- The horizontal link between the shoulder and elbow hubs of a lifting arm.
- Datum: the shoulder hub's end face, at mid-height. The elbow hub's face is 756 mm away. Both faces are 50 mm wide and 100 mm high.
- Each hub has a spigot, 42 mm wide and 87 mm high. It reaches 30 mm in from the shoulder and 12 mm in from the elbow.
- A 6 mm air tube runs protected along the link. It enters from one side 163 mm from the datum and 26 mm above mid-height, and leaves underneath at 723 mm. Both passages take rubber grommets for 16 mm holes.
- Rubber buffers strike the sides within 25 mm of the shoulder.
- Loads: 835 N·m bending in the vertical plane, 405 N·m twist.
- 60 a year.

Bending and twist together, with an air tube to hide, ask for a closed section. Hollow section 100 x 50 mm matches the hubs' faces and is taller in the plane of the load.

With a 3 mm wall and rounded corners its section modulus is about 21,300 mm³, so 835 N·m give 39 MPa. The twist gives 405,000 / (2 x 97 x 47 x 3) = 15 MPa. Both are low for S355.

The wall leaves 1 mm each side of the spigots, for the section's own tolerance. The welding jig, not the spigot, sets the hubs true. Near the shoulder the spigot also backs the wall where the buffers strike.

The tube is sawn square to 756 mm. Two 16 mm holes, drilled in a jig, take the grommets. The one underneath ends 25 mm from the elbow's face, clear of its 12 mm spigot, and lies where the bending is smallest.

CAD program (CadQuery, mm):

```python
"""Swing tube. x counts from the shoulder's axis, so the datum face lies at x = 62; z = 0 is at mid-height."""

import cadquery as cq

LINK_L, LINK_H, LINK_W, LINK_WALL, LINK_R = 880, 100, 50, 3, 6
HUB_Z = 42
HUB_H = 120
HUB_NECK = 62
REGULATOR_Z = 128
LINK_HOSE_IN, LINK_HOSE_OUT, GROMMET_HOLE = 225, 785, 16

LINK_Z = HUB_Z + HUB_H / 2

tube = (
    cq.Workplane("YZ", origin=(HUB_NECK, 0, 0))
    .rect(LINK_W, LINK_H)
    .extrude(LINK_L - 2 * HUB_NECK)
    .edges("|X")
    .fillet(LINK_R)
    .faces("<X or >X")
    .shell(-LINK_WALL)
)

hose_in = (
    cq.Workplane("XZ", origin=(LINK_HOSE_IN, LINK_W / 2, REGULATOR_Z - LINK_Z))
    .circle(GROMMET_HOLE / 2)
    .extrude(LINK_WALL)
)
hose_out = (
    cq.Workplane("XY", origin=(LINK_HOSE_OUT, 0, -LINK_H / 2))
    .circle(GROMMET_HOLE / 2)
    .extrude(LINK_WALL)
)

result = tube.cut(hose_in).cut(hose_out)
```
